The suction fan of a window robot needs a part that holds its motor, closes its housing and leads the air out upward. One in each robot, 100,000 a year.

Datum: the fan's axis at the rim of the housing's lower bowl, z up.
- The bowl's rim is 72 mm across. A cone on it, 70.4 mm wide at the foot, rises 1.2 mm to centre this part.
- Four rubber mounts with necks of 8.2 mm stand at (±34.5, ±27). They clamp 4 mm in all, of which the bowl's lugs fill 2 mm.
- The impeller has nine blades and a radius of 31 mm. At a radius of 17.5 mm its top lies at z = -2.5. It sits on the motor's shaft, and its eye runs in a groove of the bowl with 0.3 mm of room on either side. Seen from above it turns counter-clockwise, at 38,000 rpm, and the air leaves it swirling the same way.
- Motor: bearing tube 11 mm; round board of 42 mm at z = 4, with three 2.2 mm screws on a radius of 17.5 mm.
- The rotor's bell, 28 mm across, spins openly up to z = 14.6. Loose cables pass beside it, the highest at z = 20, under a roof at z = 22.9.
- A tank passes at y = -37 in the middle, and at y = -34 further out.
- 70 W motor, warm air.

The motor carries the impeller and has to keep it central in the bowl while warm, so I choose glass-filled nylon, moulded along the axis. A ring sits over the bowl's cone, which centres it to within 0.05 mm. A central disc holds the motor's tube in a bore of 11.1 mm, 3 mm long, and its board on three posts. The posts' undersides end at z = -1.4, 1.1 mm above the impeller.

Between disc and ring the air goes up through a gap about 12 mm wide. Eleven curved vanes bridge it and carry the disc. They meet the swirl at a flat angle and turn it gradually, which wins back some pressure. Eleven has no common factor with nine blades, so the blades never all pass a vane at the same moment. The vanes are 1.5 mm thick and about 5 mm high.

At its inner end each vane runs on upward as a finger to z = 21. Fingers up to z = 15.5 would overtop the bell by 0.9 mm, but end 4.5 mm below the highest cables, so a slack one could slip over this fence and rub on the spinning bell. At z = 21 they stand 1 mm above these cables and leave 1.9 mm under the roof. The lugs are 2 mm thick, and the ring stays within a radius of 36.5 mm.

CAD program (CadQuery, mm):

```python
"""Fan carrier. The bowl's rim, the brief's z = 0, lies at z = 28 here."""

from math import atan2, cos, degrees, hypot, radians, sin, tan
import cadquery as cq

DRAFT, LEAST_DRAFT = 1, 0.6


def four(x, y):
    return [(x, y), (-x, y), (-x, -y), (x, -y)]


def ring_of(r, count, first=0):
    return [(r * cos(radians(first + 360 * k / count)), r * sin(radians(first + 360 * k / count))) for k in range(count)]


SMALL_PILOT = 1.75
SMALL_BOSS = 4.4
VANE_LINE = ((22.3, 0), (27.5, -12), (34.9, -42))
GUARD_Z = 49  # 1 above the highest cables, and 1.9 under the roof
BOWL_R, FAN_WALL, BOWL_Z, CARRIER_Z, CARRIER_DISC, VANES = 36, 1.6, 28, 35, 21, 11
FAN_LUGS, FAN_LUG_T, FAN_MOUNT = four(34.5, 27), 2, (8.2, 10.4, 1.6)  # neck, flange and flange's height of the rubber mounts
FAN_BOARD_Z = 32
FAN_SCREWS = ring_of(17.5, 3)
FAN_TUBE = 11


def spin(profile):
    """Revolves a profile of (radius, z) about the z axis."""
    return cq.Workplane("XZ").polyline(profile).close().revolve(360, (0, 0), (0, 1))


def pilot(mouth, end, d=SMALL_PILOT):
    """Drafted pilot hole with a lead-in; it has its size at the middle of the screw's grip."""
    slope = tan(radians(LEAST_DRAFT))
    r = d / 2 + 3 * slope
    return spin([(0, end), (r - (mouth - end - 0.3) * slope, end), (r, mouth - 0.3), (r + 0.3, mouth), (0, mouth)])


def fan_lug(x, y):
    neck, flange, _ = FAN_MOUNT
    reach, width = hypot(x, y), flange + 1.6
    return (
        cq.Workplane("XY", origin=(0, 0, BOWL_Z))
        .moveTo(reach - 6, 0)
        .slot2D(12 + width, width)
        .moveTo(reach, 0)
        .circle(neck / 2)
        .extrude(FAN_LUG_T)
        .cut(cq.Workplane("XY", origin=(0, 0, BOWL_Z - 1)).circle(BOWL_R).extrude(FAN_LUG_T + 2))
        .rotate((0, 0, 0), (0, 0, 1), degrees(atan2(y, x)))
    )


def spirals(line, width, count, z0, z1, share=1):
    """Blades or vanes round the fan's axis, each along a share of the arc through three points."""
    arc = cq.Edge.makeThreePointArc(*[cq.Vector(*ring_of(r, 1, angle)[0]) for r, angle in line])

    def at(t, along, across):
        p, d = arc.positionAt(t), arc.tangentAt(t)
        return (p.x + along * d.x - across * d.y, p.y + along * d.y + across * d.x)

    def section(z, h):
        return (
            cq.Workplane("XY", origin=(0, 0, z))
            .moveTo(*at(0, 0, -h))
            .threePointArc(at(share / 2, 0, -h), at(share, 0, -h))
            .threePointArc(at(share, h, 0), at(share, 0, h))
            .threePointArc(at(share / 2, 0, h), at(0, 0, h))
            .threePointArc(at(0, -h, 0), at(0, 0, -h))
            .close()
            .val()
        )

    top = width / 2 - (z1 - z0) * tan(radians(LEAST_DRAFT))
    blade = cq.Workplane(obj=cq.Solid.makeLoft([section(z0, width / 2), section(z1, top)], True))
    return [blade.rotate((0, 0, 0), (0, 0, 1), 360 * k / count) for k in range(count)]


def make_fan_carrier():  # its vanes meet the swirl at a flat angle and slow it, and the air leaves upward between them
    inner, deck = BOWL_R - FAN_WALL, BOWL_Z + FAN_WALL
    carrier = spin([(inner + 0.85, BOWL_Z), (BOWL_R + 0.5, BOWL_Z), (BOWL_R + 0.2, CARRIER_Z), (inner + 0.1, CARRIER_Z), (inner, BOWL_Z + 1.4), (inner + 0.32, BOWL_Z + 1.4)])
    carrier = carrier.union(spin([
        (FAN_TUBE / 2 + 0.05, BOWL_Z), (CARRIER_DISC + FAN_WALL, BOWL_Z), (CARRIER_DISC + FAN_WALL - 0.1, CARRIER_Z), (CARRIER_DISC + 0.4, CARRIER_Z), (CARRIER_DISC + 0.3, deck),
        (FAN_TUBE / 2 + 1.6, deck), (FAN_TUBE / 2 + 1.5, deck + 1.4), (FAN_TUBE / 2 + 0.05, deck + 1.4),
    ]))
    for vane in spirals(VANE_LINE, 1.5, VANES, BOWL_Z + 1.4, CARRIER_Z - 0.5):
        carrier = carrier.union(vane)
    for finger in spirals(VANE_LINE, 1.3, VANES, CARRIER_Z - 0.5, GUARD_Z, 0.1):  # fingers keep the cables off the rotor
        carrier = carrier.union(finger)
    for x, y in FAN_LUGS:
        carrier = carrier.union(fan_lug(x, y))

    # Screw bosses, from their pads under the disc to their tips at the board
    r, low = SMALL_BOSS / 2, BOWL_Z - 1.4
    foot = r + (FAN_BOARD_Z - deck) * tan(radians(LEAST_DRAFT))
    post = spin([(0, low), (r - 1.4 * tan(radians(DRAFT)), low), (r, BOWL_Z), (foot, deck), (r, FAN_BOARD_Z), (0, FAN_BOARD_Z)])
    hole = pilot(FAN_BOARD_Z, low)
    for x, y in FAN_SCREWS:
        carrier = carrier.union(post.translate((x, y, 0))).cut(hole.translate((x, y, 0)))
    return carrier


result = make_fan_carrier()
```
